One plate is to carry the load port's electronics and keep them apart from the lift that runs behind. x is from the middle, y from the door's face into the tool, z from the floor.

- Sides: gussets with inner faces at x ±127.5 and M4 threads at y -132, z 535 and 708.
- Behind: the energy chain's end seats at y -118, with M3 screws at x -119.5 and -111.5, z 573. The lift reaches forward to y -104.5.
- In front: a board of 200 × 130, its back at y -128, held at x 0 and ±94, z 571 and 689. Valve at x 45 and vacuum switch at x -13, both at z 538, each on two M3 screws 24 apart. Twelve cable mounts on one M3 each, and four M4 earth points.
- A 4 mm tube crosses from behind near x -58, z 530.
- The outer cover is at y -153 by z 520.

Make 600 a year.

Eighteen M3 screws thread into this plate, and nobody can hold a nut behind it once it is in. The sheet is therefore 3 mm thick, which gives each screw six turns of thread in the plate itself.

It is stainless 304, laser cut, bent and passivated. The chain's outer screw hole, at x -119.5, ends only 0.25 from the start of the bend, which would pull it oval. This one is therefore drilled and tapped after bending. With no coating, the earth rings touch bare metal.

Two side flanges, 22 deep, meet the gussets and take two M4 screws each. They point forward because the lift needs the space behind. They end at y -140, 13 short of the outer cover at the plate's lower edge. The inside bends have a radius of 3, equal to the sheet.

The plate is 254.5 ±0.3 wide over the flanges, and the gap between the gussets is 255. At the full 255, one that is folded slightly wide would not go in; at 254.5, even the widest has 0.2 to spare. The M4 screws then draw the flanges out to the gussets.

Six 4.2 holes take pressed-in standoffs for the board, and four 4 mm holes take pressed-in earth studs, so these too need no nuts behind. A notch 32 wide and 20 deep in the lower edge lets the vacuum tube through to the switch.

The part in FreeCAD (millimetres):

```python
"""Board plate. Carries the main board and the vacuum valve, and shields them from the lift."""

import FreeCAD as App
import Part
from FreeCAD import Vector

RIGHT, LEFT, BACK = Vector(1, 0, 0), Vector(-1, 0, 0), Vector(0, 1, 0)
SIDES = (-1, 1)
SHEET = 1.5
WEDGE_W = 282
GUSSET_T = 12
GUSSET_X = WEDGE_W / 2 - SHEET - GUSSET_T / 2
BAY_HALF = GUSSET_X - GUSSET_T / 2
TRAY_Y, TRAY_T, TRAY_BOTTOM, TRAY_TOP = -118, 3, 520, 720  # board plate
TRAY_FLANGE = 22
TRAY_HALF = BAY_HALF - 0.25  # 254.5 +-0.3 over the flanges, to go in between the gussets
MAIN_BOARD_W = 200
MAIN_BOARD_H = 130
MAIN_BOARD_Z = 630
STANDOFF_D = 4.2
VALVE_AT = (45, 538)
VACUUM_SWITCH_AT = (-13, 538)
TUBE_NOTCH = (-74, -42, 20)  # here the vacuum tube passes behind the board plate
EARTH_D = 4
CHAIN_X = -115.5
CHAIN_FIXED_Z = 580
CHAIN_END_L = 14
TRAY_RUN_X, TRAY_RUN_LOW, TRAY_RUN_HIGH, EARTH_X = 114, 556, 708, 106  # round the main board


def grid(across, along):
    return [(a * across / 2, b * along / 2) for a in SIDES for b in SIDES]


SHIELD_POSTS, MAIN_BOARD_MIDDLES = grid(MAIN_BOARD_W - 12, MAIN_BOARD_H - 12), [(0, s * (MAIN_BOARD_H / 2 - 6)) for s in SIDES]
MAIN_BOARD_HOLES = SHIELD_POSTS + MAIN_BOARD_MIDDLES
TRAY_FRONT = TRAY_Y - TRAY_T
EARTH_STUDS = [(s * EARTH_X, z) for s, z in ((1, 595), (-1, 584), (-1, 652), (-1, 678))]  # frame, door, stepper's screen, dock
CLEARANCE = {2.5: 2.9, 3: 3.4, 4: 4.5, 5: 5.5, 6: 6.6, 8: 9}

# Screw places on the plate, as (x, z)
TRAY_MOUNTS = [
    (-87, 528), (-50, TRAY_RUN_LOW), (-10, TRAY_RUN_LOW),
    *[(s * TRAY_RUN_X, z) for s in SIDES for z in (550, 615, 695)],
    *[(x, TRAY_RUN_HIGH) for x in (-72, 10, 95)]]
TRAY_HOLES = [(TRAY_Y - 14, TRAY_BOTTOM + 15), (TRAY_Y - 14, TRAY_TOP - 12)]
PNEUMATIC_SCREWS = [(x + s * 12, z) for x, z in (VALVE_AT, VACUUM_SWITCH_AT) for s in SIDES]
FIXED_CHAIN_SCREWS = [(CHAIN_X + s * 4, CHAIN_FIXED_Z - CHAIN_END_L / 2) for s in SIDES]
TRAY_TAPS = PNEUMATIC_SCREWS + TRAY_MOUNTS + FIXED_CHAIN_SCREWS


def holes(starts, way, d, depth):
    return [Part.makeCylinder(d / 2, depth, Vector(*start), way) for start in starts]


def rounded_block(half, back, radius):
    """A block from the flanges' free edges to back, with its two upright back edges rounded."""
    front = TRAY_Y - TRAY_FLANGE
    block = Part.makeBox(2 * half, back - front, TRAY_TOP - TRAY_BOTTOM, Vector(-half, front, TRAY_BOTTOM))
    middle = (TRAY_BOTTOM + TRAY_TOP) / 2
    edges = [e for e in block.Edges
             if abs(e.CenterOfMass.y - back) < 0.01 and abs(e.CenterOfMass.z - middle) < 0.01]
    return block.makeFillet(radius, edges)


# Folded sheet, inside radius TRAY_T
piece = rounded_block(TRAY_HALF, TRAY_Y, 2 * TRAY_T).cut(rounded_block(TRAY_HALF - TRAY_T, TRAY_FRONT, TRAY_T))

cuts = holes([(x, TRAY_FRONT, MAIN_BOARD_Z + z) for x, z in MAIN_BOARD_HOLES], BACK, STANDOFF_D, TRAY_T)
cuts += holes([(x, TRAY_FRONT, z) for x, z in EARTH_STUDS], BACK, EARTH_D, TRAY_T)

left, right, deep = TUBE_NOTCH
notch = Part.makeBox(right - left, TRAY_T, 2 * deep, Vector(left, TRAY_FRONT, TRAY_BOTTOM - deep))
corners = [e for e in notch.Edges if abs(e.CenterOfMass.y - (TRAY_FRONT + TRAY_T / 2)) < 0.01]
cuts.append(notch.makeFillet(4, corners))

# M3 threads through the plate
cuts += holes([(x, TRAY_FRONT, z) for x, z in TRAY_TAPS], BACK, 3, TRAY_T)

# Clearance for the M4 screws through the flanges
for s, way in zip(SIDES, (LEFT, RIGHT)):
    cuts += holes([(s * (TRAY_HALF - TRAY_T), y, z) for y, z in TRAY_HOLES], way, CLEARANCE[4], 10)

result = piece.cut(cuts).removeSplitter()
Part.show(result)
```
